Between a robot's shoulder gearbox and its servomotor we need a piece that holds the motor and closes the gear room. It runs in oil. There are two per robot, so 600 a year.

Measure from the gearbox's rim face. The rim is 464 mm across with 30 M12 on 436; the 400 mm gearbox body stands 6 mm proud of it, and carries a 395 × 3 O-ring round its side, 3 mm from the face. Input gears turn within a 164 mm radius, up to 15 mm from the face. The motor's face lies at 95 mm: pilot 250, 4 high, four M16 on 300, mass 54 kg. Its pinion has a 55 mm sleeve, sealed by a 55 × 80 × 10 lip seal.

In one of the two places the piece is clamped between gearbox and arm. The arm's hub has a 390 mm bore that must be centred, and the joint passes 14,000 N m. Oil has to be changed from the side, 30 mm from the same face, at 60° and 180°.

This is a deep lid with accurate faces at both ends, so I cast it in sand from A356 and machine each face.

A 7 mm deep register of 400 mm centres it on the gearbox, and its wall squeezes the gearbox's O-ring, which keeps the oil in. The 18 mm flange has thirty 13.5 mm holes. At 14,000 N m each screw's share is 14,000 / 0.218 / 30 = 2.1 kN, which the clamped joint passes by friction. Behind the flange, a band of 389.8 mm, 12 mm high, centres the arm's hub; the rest of the outside is cast slightly smaller and stays clear.

The gear room is 346 mm across, about 9 mm clear of the gears all round. It then steps in to a roof 34 mm thick in the middle, enough for the motor's pilot and the seal's seat. The M16 threads, 29 mm deep, lie in the thicker part around it. A 276 mm square pad gives the motor its face.

Two M12 × 1.5 ports go through the side wall at 60° and 180°, one to drain and one to fill.

The part in OpenSCAD (millimetres):

```openscad
// Motor adapter.

$fn = 96;
TURNED_FN = 240;
eps = 0.01;

DRAFT = 1.5;
STOCK = 3;
LEAD_IN = 1;
PILOT_PLAY = 0.2;
CLEAR_12 = 13.5;

GEAR_BODY = 400;
GEAR_FLANGE = 464;
GEAR_SEAT = 95;
GEAR_RIM = 25;
GEAR_PCD = 436;
GEAR_SCREWS = 30;
GEAR_MOTOR_Z = 215;
GEAR_SLEEVE = 55;
GEAR_SEAL = 80;

// IEC flange FF300
MOTOR_PILOT = 250;
MOTOR_PCD = 300;
MOTOR_SCREW = 16;

PILOT_L = 4;
INPUT_SEAL_DEPTH = 28;
SEAT_DEPTH = 36;

ADAPTER_FLANGE = 18;
ADAPTER_D = 390;
ADAPTER_SHOULDER = 60;
ADAPTER_ROOM = 346;
ADAPTER_ROOF = 38;
ADAPTER_PAD = 276;
PAD_R = 50;
ADAPTER_PORT_Z = 30;
ADAPTER_PORTS = [180, 60];  // the ports drain, and fill to their own level
ADAPTER_H = GEAR_MOTOR_Z - GEAR_SEAT - GEAR_RIM;
SPIGOT_H = 12;
SLOPE = tan(DRAFT);

function xy(p) = [p.x, p.y];
function unit(v) = v / norm(v);

// The arc of radius r that rounds corner p between its neighbours a and b.
function corner_arc(a, p, b, r, steps = 10) =
    let (
        u = unit(a - p),
        v = unit(b - p),
        half = acos(u * v) / 2,
        c = p + unit(u + v) * r / sin(half),
        from = p + u * r / tan(half) - c,
        start = atan2(from.y, from.x),
        sweep = (cross(-u, v) > 0 ? 1 : -1) * (180 - 2 * half)
    )
    [for (k = [0 : steps]) c + r * [cos(start + sweep * k / steps), sin(start + sweep * k / steps)]];

// A polygon; a third number rounds that corner.
module outline(points) {
    n = len(points);
    polygon([
        for (i = [0 : n - 1])
            each len(points[i]) > 2
                ? corner_arc(xy(points[(i + n - 1) % n]), xy(points[i]), xy(points[(i + 1) % n]), points[i][2])
                : [points[i]]
    ]);
}

// Half section of a seat or counterbore, with its lead-in, down from y = 0.
module bore(d, depth, lead = LEAD_IN)
    polygon([[0, eps], [d / 2 + lead + eps, eps], [d / 2, -lead], [d / 2, -depth], [0, -depth]]);

module circle_of(pcd, count, start = 0)
    for (k = [0 : count - 1])
        rotate([0, 0, start + 360 * k / count])
            translate([pcd / 2, 0, 0])
                children();

module body() {
    r = ADAPTER_D / 2;
    rotate_extrude($fn = TURNED_FN)
        difference() {
            outline([
                [0, -STOCK],
                [GEAR_FLANGE / 2 + 1, -STOCK],
                [GEAR_FLANGE / 2, ADAPTER_FLANGE + STOCK],
                [r + STOCK + 1, ADAPTER_FLANGE + STOCK],
                [r + STOCK, ADAPTER_FLANGE + SPIGOT_H],
                [r - 2, ADAPTER_FLANGE + SPIGOT_H],
                [r - 4, ADAPTER_SHOULDER, 8],
                [0, ADAPTER_SHOULDER]
            ]);
            // flange face
            translate([-eps, -STOCK - 1])
                square([GEAR_FLANGE / 2 + 4, STOCK + 1]);
            // a face milled round the spigot
            translate([(ADAPTER_D - PILOT_PLAY) / 2, ADAPTER_FLANGE])
                square([GEAR_FLANGE / 2 + 3 - (ADAPTER_D - PILOT_PLAY) / 2, SPIGOT_H + eps]);
        }
}

// The motor's pad, drafted up from inside the shoulder.
module pad() {
    z0 = ADAPTER_SHOULDER - 5;
    h = ADAPTER_H - z0;
    c = ADAPTER_PAD / 2 - PAD_R;
    hull()
        for (x = [-c, c], y = [-c, c])
            translate([x, y, z0])
                cylinder(h = h, r1 = PAD_R, r2 = PAD_R - SLOPE * h);
}

module inside() {
    rotate_extrude($fn = TURNED_FN) {
        outline([
            [0, -STOCK],
            [ADAPTER_ROOM / 2 + 2, -STOCK],
            [ADAPTER_ROOM / 2, ADAPTER_ROOF, 4],
            [118, ADAPTER_ROOF, 8],
            [108, ADAPTER_H - 34, 8],
            [0, ADAPTER_H - 34]
        ]);
        mirror([0, 1])
            bore(GEAR_BODY, 7);

        // Pilot and input seal for the motor
        translate([0, ADAPTER_H])
            bore(MOTOR_PILOT, PILOT_L + 1);
        translate([0, ADAPTER_H - PILOT_L - 1])
            bore(GEAR_SEAL, INPUT_SEAL_DEPTH - PILOT_L - 1);
        translate([0, ADAPTER_H - SEAT_DEPTH])
            square([(GEAR_SLEEVE + 10) / 2, SEAT_DEPTH - INPUT_SEAL_DEPTH + eps]);
    }
}

module case_holes()
    circle_of(GEAR_PCD, GEAR_SCREWS, 180 / GEAR_SCREWS)
        translate([0, 0, -eps])
            cylinder(h = ADAPTER_FLANGE + STOCK, d = CLEAR_12);

module motor_screws() {
    depth = 1.5 * MOTOR_SCREW + 5;
    circle_of(MOTOR_PCD, 4, 45)
        translate([0, 0, ADAPTER_H - depth])
            cylinder(h = depth + eps, d = MOTOR_SCREW);
}

module ports()
    for (a = ADAPTER_PORTS)
        rotate([0, 0, a])
            translate([ADAPTER_D / 2 - 3, 0, ADAPTER_PORT_Z])
                rotate([0, 90, 0]) {
                    cylinder(h = 3, d = 18);
                    translate([0, 0, -21])
                        cylinder(h = 21 + eps, d = 12);
                }

difference() {
    union() {
        body();
        pad();
    }
    inside();
    case_holes();
    motor_screws();
    ports();
}
```
